Along a floor track, an energy chain 93 mm wide and 35 mm high lays its lower run on this part, which also holds the loose cables behind the chain and a terminal box 100 mm wide. Taking the front sleeper's middle as zero, sleepers 120 mm wide stand at 0, 1,200 and 2,400 mm, with pairs of M6 threads, 40 mm apart across the tray, at -45, 1,245 and 2,445 mm; the middle pair also holds the chain's fixed end and the rear pair the box. Chain and cables weigh about 5 kg a metre, the lower run reaches to -20 mm, neighbours leave 58 mm on each side of the centreline, and the yearly need is 40 for a dry, dusty hall.

The tray has to bridge 1,080 mm between sleepers and keep the chain in its lane. A flat 3 mm strip would sag about 17 mm under 5 kg a metre. Bent up into a channel with 65 mm sides, the same sheet sags about 0.01 mm.

The outside width is 110 mm, inside the 116 mm available. That leaves 104 mm inside: 5.5 mm beside the chain on each side and 2 mm beside the terminal box. The sides rise 27 mm above the lying chain. The length of 2,560 mm starts 80 mm ahead of the front sleeper's middle, so the lower run is supported to its end.

Laser cutting makes the outline and six 6.6 mm holes in one go, and two bends finish the form. Galvanised sheet needs no paint, which the moving chain would rub off. The upper rims are broken by 0.4 mm, because cables and hands pass over them.

CAD program (CadQuery, mm):

```python
"""Tray.

The finished part has y = 0 at its front end, 80 mm ahead of the front sleeper's middle, x = 0 on its centreline and z = 0 at its underside.
The places of sleepers and tray in the constants count from the whole machine's origin, where the front sleeper's middle is at y = -1470.
"""

import cadquery as cq

SIDES = (1, -1)  # right, left
EDGE_BREAK = 0.4
SLEEPER_FIRST, SLEEPER_PITCH = -1470, 1200
SLEEPER_Y = [SLEEPER_FIRST + k * SLEEPER_PITCH for k in range(3)]
TRAY_W, TRAY_H, TRAY_T, TRAY_FRONT, TRAY_REAR = 110, 65, 3, -1550, 1010
TRAY_SCREW_Y = 45  # from a sleeper's middle
END_SCREWS = 40
CLEARANCE = {4: 4.5, 5: 5.5, 6: 6.6, 8: 9, 10: 11, 12: 13.5, 16: 17.5, 20: 22}  # ISO 273 medium

SLEEPER_WAYS = (-1, 1, 1)  # the front one lies turned over
TRAY_SPOTS = [
    (s * END_SCREWS / 2, y + way * TRAY_SCREW_Y - TRAY_FRONT)
    for y, way in zip(SLEEPER_Y, SLEEPER_WAYS)
    for s in SIDES
]


def tray_as_bent():
    """Sheet bent square at an inner radius of its thickness."""
    length = TRAY_REAR - TRAY_FRONT
    inside = (
        cq.Workplane("XY", origin=(0, 0, TRAY_T))
        .box(TRAY_W - 2 * TRAY_T, length, TRAY_H - TRAY_T, centered=(True, False, False))
        .edges("|Y and <Z")
        .fillet(TRAY_T)
    )
    holes = cq.Workplane("XY").pushPoints(TRAY_SPOTS).circle(CLEARANCE[6] / 2).extrude(TRAY_T)
    return (
        cq.Workplane("XY")
        .box(TRAY_W, length, TRAY_H, centered=(True, False, False))
        .edges("|Y and <Z")
        .fillet(2 * TRAY_T)
        .cut(inside)
        .cut(holes)
    )


tray = tray_as_bent().edges("<Y or >Y or >Z").chamfer(EDGE_BREAK)

result = tray
```
